Keep the enamelled wire of a motor's rotor off its steel core. One design serves both ends of the core, so 4,000,000 a year for 2,000,000 motors.

The core is 9 long and 13 across, with three arms 1.8 wide. Between them, slot floors lie 1.85 from the axis, and the shoes' undersides start 5.4 out, bend 5.7 out at 28° from the arm's centreline, and end 5.75 out at 48°. One end has three pegs, 0.8 across and 0.2 high, 5.4 out on the arms. The shaft's knurl is 2.1 across. Each arm gets 65 turns, stacked up to 0.7 high, from 2.35 to 4.3 out; they mustn't slip outward at 16,500 rpm.

Against each end, 1.5 from the steel, bears a sleeve or spacer about 4 across, with up to 30 N. The sleeve has three keys, 1 wide and 0.7 long, midway between the arms, which set its angle. Magnets surround the core at 13.8.

Wire pulled tight over stamped edges will cut through its enamel, so steel must be covered at the ends and inside the slots. A nylon moulding does both and needs no loose paper.

A plate 0.6 thick covers the end. From it, liners 4.4 long enter the slots; two insulators nearly meet at the core's middle, with 0.2 between them. The liners have 0.05 of play, 0.5° of draft and a thinned tip, so they slide in. Their inner face stands 0.7 off the steel.

Lips on the arms, 5.2 wide, rise 1.2 above the plate and hold back end turns that are 0.7 high.

The hub is 4.2 across and 1.5 high, and carries the 30 N straight to the steel. Its 2.3 bore clears the knurl. Three keyways, 1.1 wide and 0.8 deep, take the sleeve's keys. Small pockets clear the core's pegs, so the same piece fits either end.

CAD program (FreeCAD, mm):

```python
"""Core insulator."""

from math import cos, radians, sin, tan
import FreeCAD as App
import Part
from FreeCAD import Vector

POLES = 3
CORE_D = 13
LAMINATIONS = 18
LAMINATION_T = 0.5
ARM_W, SLOT_FLOOR, SHOE_ROOT, SHOE_TIP, SHOE_ANGLE = 1.8, 1.85, 5.4, 5.75, 48
SHOE_BEND, SHOE_BEND_ANGLE, SHOE_BEND_R, SHOE_SLANT, SLOT_R = 5.7, 28, 5, 1.2, 0.3
DIMPLE_AT = 5.4
DIMPLE_D = 0.8
DIMPLE_H = 0.2
DIMPLE_PLAY = 0.1
LINING, LINER_PLAY, LINER_DRAFT, LINER_GAP, LINER_LEAD = 0.7, 0.05, 0.5, 0.2, 0.5  # the lining stands this far off the steel
PLATE_D, PLATE_T, LINING_R, LINING_BEND_R, LIP_W, LIP_T, LIP_H = 12.8, 0.6, 0.15, 2, 5.2, 0.8, 1.8
HUB_D, HUB_H, HUB_BORE = 4.2, 1.5, 2.3
KEY_W, KEY_H, KEY_PLAY = 1, 0.7, 0.1
PITCH = 360 / POLES
STACK_L = LAMINATIONS * LAMINATION_T
LINER_L = (STACK_L - LINER_GAP) / 2
LEAD_IN = 0.2
BLEND = 0.3
ORIGIN, X, Z = Vector(0, 0, 0), Vector(1, 0, 0), Vector(0, 0, 1)


def polar(radius, angle):
    return radius * cos(radians(angle)), radius * sin(radians(angle))


def rounded_polygon(corners):
    """A face through (x, y, corner radius) points."""
    points = [Vector(x, y, 0) for x, y, _ in corners]
    bends = []
    for i, (x, y, radius) in enumerate(corners):
        point = points[i]
        if not radius:
            bends.append((point, None, point))
            continue
        back = (points[i - 1] - point).normalize()
        ahead = (points[(i + 1) % len(points)] - point).normalize()
        half_angle = back.getAngle(ahead) / 2
        inward = (back + ahead).normalize()
        setback = radius / tan(half_angle)
        middle = point + inward * (radius / sin(half_angle) - radius)
        bends.append((point + back * setback, middle, point + ahead * setback))
    edges = []
    for i, (start, middle, end) in enumerate(bends):
        if middle is not None:
            edges.append(Part.Arc(start, middle, end).toShape())
        edges.append(Part.LineSegment(end, bends[(i + 1) % len(bends)][0]).toShape())
    return Part.Face(Part.Wire(edges))


def around(shape, start=0):
    """One copy of the shape per pole."""
    return [shape.rotated(ORIGIN, Z, start + i * PITCH) for i in range(POLES)]


def slot_corners(lining=0.0, corner=SLOT_R, bend=SHOE_BEND_R):
    """The winding slot after the first pole, from mouth to mouth, as (x, y, corner radius); lining narrows it at shoes, arms and floor."""
    side, floor = ARM_W / 2 + lining, SLOT_FLOOR + lining
    root = (floor - side * sin(radians(PITCH / 2))) / cos(radians(PITCH / 2))
    half = [(*polar(CORE_D / 2 + 2 * SLOT_R, SHOE_ANGLE), corner), (*polar(SHOE_TIP - lining, SHOE_ANGLE), 0 if lining else corner),
            (*polar(SHOE_BEND - lining, SHOE_BEND_ANGLE), bend), (SHOE_ROOT - lining * SHOE_SLANT, side, corner), (root, side, corner)]
    turn = App.Rotation(Z, PITCH)
    across = []
    for x, y, r in half:
        p = turn.multVec(Vector(x, -y, 0))
        across.append((p.x, p.y, r))
    return across + half[::-1]


def liner_section(thinning):
    """The lining of one slot, from shoe tip to shoe tip, thinned on both faces."""
    outer, inner = slot_corners(LINER_PLAY + thinning), slot_corners(LINING - thinning, LINING_R, LINING_BEND_R)
    return rounded_polygon(outer[1:-1] + inner[1:-1][::-1])


window = rounded_polygon(slot_corners(LINING, LINING_R, LINING_BEND_R))
bore, hub, rim = HUB_BORE / 2, HUB_D / 2, PLATE_D / 2
lean = (LINER_L - LINER_LEAD) * tan(radians(LINER_DRAFT))
rows = ((0, 0), (LINER_LEAD - LINER_L, lean), (-LINER_L, lean + LEAD_IN / 2))
liner = Part.makeLoft([liner_section(thinning).translated(Vector(0, 0, z)).OuterWire for z, thinning in rows], True, True)

# hub and plate
profile = rounded_polygon([(bore, 0, LEAD_IN), (rim, 0, 0), (rim, PLATE_T, 0), (hub, PLATE_T, LEAD_IN), (hub, HUB_H, 0), (bore, HUB_H, 0)])
insulator = profile.rotated(ORIGIN, X, 90).revolve(ORIGIN, Z, 360)
insulator = insulator.cut(around(window.extrude(Vector(0, 0, HUB_H))))

# lips that keep the end turns in, in line with the shoes' lining
lip_x = SHOE_ROOT - LINING * SHOE_SLANT
lip = rounded_polygon([(lip_x, -LIP_W / 2, BLEND), (lip_x + LIP_T, -LIP_W / 2, BLEND),
                       (lip_x + LIP_T, LIP_W / 2, BLEND), (lip_x, LIP_W / 2, BLEND)]).extrude(Vector(0, 0, LIP_H))
insulator = insulator.fuse(around(lip)).removeSplitter()

# liners, drafted and with a lead-in; those of the two insulators nearly meet at the stack's middle
insulator = insulator.fuse(around(liner)).removeSplitter()

# room for the last lamination's pegs
dimple = Part.makeCylinder(DIMPLE_D / 2 + DIMPLE_PLAY, DIMPLE_H + DIMPLE_PLAY, Vector(DIMPLE_AT, 0, 0))
insulator = insulator.cut(around(dimple))

# keyways that time the commutator
key_w, key_h = KEY_W + KEY_PLAY, KEY_H + KEY_PLAY
keyway = Part.makeBox(HUB_D, key_w, key_h, Vector(0, -key_w / 2, HUB_H - key_h))
insulator = insulator.cut(around(keyway, PITCH / 2))

result = insulator.removeSplitter()
Part.show(result)
```
